This fixed part stands inside a spinning drum. It holds the pump's upper bearing and pumps gas up the drum's inside. Z from the base floor, mm.

- Base: Ø44 bore; four M4 on Ø57 at 45°; exhaust duct Ø12 at Y−30.5. Windings, Ø39, end at Z−3.
- Bearing: 24 outside, Z52 to 58, damped by two 24 × 1.5 O-rings, stopped by metal after 0.1 sideways. A 0.5 steel shim above it pushes up with 30 N.
- Shaft Ø18. A Ø18 sleeve rises through the top; its Ø24 roof starts at Z62.
- Drum: bore Ø80, Z2 to its disc at Z34; above that, bore Ø38. It turns clockwise seen from above, at 60,000 rpm, and widens at speed.

The motor room below must also be pumped out. Fore-vacuum; one per pump, 1,000 yearly.

Bearing seat, spigot and drag surface must run true to each other, so one piece of 6061-T6 is turned and its channels are chased.

The foot is Ø79.5 × 32 mm. Its 0.25 mm gap can be that small because the drum only widens with speed. Twelve left-handed channels, 4 mm wide, 2 mm deep and with a 72 mm lead, carry the gas up. It returns through a Ø12 duct in the foot.

A Ø34 column clears the rotor by 2 mm and ends 0.5 mm under the sleeve's roof. Its seat is Ø24.2 for the 0.1 mm stop, with two Ø26.66 grooves for the O-rings. A 3 mm lip takes the 30 N through the shim.

A Ø43.96 spigot centres the part. The screws sit in Ø8 counterbores on 6 mm of metal, below the spinning disc. A Ø3 hole pumps out the motor room.

The model, in CadQuery:

```python
"""Bearing carrier. Holds the upper bearing. Its foot is the inner drag stator, whose left-handed channels lead the gas up inside the drum."""

import cadquery as cq

CLEAR = {3: 3.4, 4: 4.5, 5: 5.5}  # clearance holes
EDGE = 0.5
CARRIER_Z = 80
UPPER_BEARING_Z = 132
HUB_Z = 144
DUCT_D = 12
DUCT_R = 30.5
HIGH_OUTSIDE, HIGH_WIDTH = 24, 6  # 71901
SEAT_PLAY, DAMPER_DEEP, DAMPER_W, DAMPER_PITCH = 0.1, 1.33, 2, 3
SHIM_T = 0.5
MOTOR_R = 22
SLEEVE_R = 9
ROOF_T = 2
ROOF_GAP = 0.5
CARRIER_T, CARRIER_SPIGOT, CARRIER_BOLT_R, CARRIER_BOLTS, CARRIER_HEAD = 6, 3, 28.5, 4, 8
COLUMN_R, COLUMN_BORE_R, BLEED_R, BLEED_D = 17, 13, 19, 3
DRUM_R = 43
DRUM_WALL = 3
INNER_DRAG_R = DRUM_R - DRUM_WALL - 0.25
INNER_DRAG_H = 32
CHANNELS = 12
LEAD = 72
CHANNEL_W = 4
INNER_DEEP = 2
TOP_SEAT_UP = UPPER_BEARING_Z - CARRIER_Z
LIP_UP = TOP_SEAT_UP + HIGH_WIDTH + SHIM_T
CARRIER_H = HUB_Z - ROOF_T - ROOF_GAP - CARRIER_Z
BUSH_R = HIGH_OUTSIDE / 2
SEAT_R = HIGH_OUTSIDE / 2 + SEAT_PLAY
CARRIER_LOWER = [(MOTOR_R - 0.3, -CARRIER_SPIGOT), (MOTOR_R - 0.02, EDGE - CARRIER_SPIGOT), (MOTOR_R - 0.02, 0), (INNER_DRAG_R, 0)]
CARRIER_UPPER = [(INNER_DRAG_R, INNER_DRAG_H), (COLUMN_R, INNER_DRAG_H), (COLUMN_R, CARRIER_H - 1), (COLUMN_R - 1, CARRIER_H)]
CARRIER_IN = [(MOTOR_R - 1.2, -CARRIER_SPIGOT), (MOTOR_R - 1.2, 0), (COLUMN_BORE_R, 0), (COLUMN_BORE_R, TOP_SEAT_UP - 3),
              (SEAT_R, TOP_SEAT_UP - 1), (SEAT_R, LIP_UP), (SLEEVE_R + 0.5, LIP_UP), (SLEEVE_R + 0.5, CARRIER_H)]
CARRIER_DAMPERS = [TOP_SEAT_UP + (HIGH_WIDTH + side * DAMPER_PITCH) / 2 for side in (-1, 1)]


def channel(r, wide, height, left=False):
    """One helical channel, from radius r outward; it runs out at both ends."""
    start = -CHANNEL_W - 1
    helix = cq.Wire.makeHelix(LEAD, height + CHANNEL_W + 2, r, center=cq.Vector(0, 0, start), lefthand=left)
    return (
        cq.Workplane("XZ")
        .moveTo(r, start)
        .rect(wide, CHANNEL_W, centered=False)
        .sweep(helix, isFrenet=True)
    )


carrier = (
    cq.Workplane("XZ")
    .polyline(CARRIER_LOWER + CARRIER_UPPER + CARRIER_IN[::-1])
    .close()
    .revolve(360, (0, 0, 0), (0, 1, 0))
)
for up in CARRIER_DAMPERS:
    carrier = carrier.cut(
        cq.Workplane("XY", origin=(0, 0, up - DAMPER_W / 2)).circle(BUSH_R + DAMPER_DEEP).extrude(DAMPER_W)
    )

carrier = (
    carrier.copyWorkplane(cq.Workplane("XY", origin=(0, 0, INNER_DRAG_H)))
    .polarArray(CARRIER_BOLT_R, 180 / CARRIER_BOLTS, 360, CARRIER_BOLTS)
    .cboreHole(CLEAR[4], CARRIER_HEAD, INNER_DRAG_H - CARRIER_T, depth=INNER_DRAG_H)
    .pushPoints([(0, -DUCT_R)])
    .hole(DUCT_D, INNER_DRAG_H)
    .pushPoints([(BLEED_R, 0)])  # the motor room is pumped out past the bearing
    .hole(BLEED_D, INNER_DRAG_H)
)

groove = channel(INNER_DRAG_R - INNER_DEEP, INNER_DEEP + 1, INNER_DRAG_H, left=True)
for k in range(CHANNELS):
    carrier = carrier.cut(groove.rotate((0, 0, 0), (0, 0, 1), 360 * k / CHANNELS))

result = carrier
```
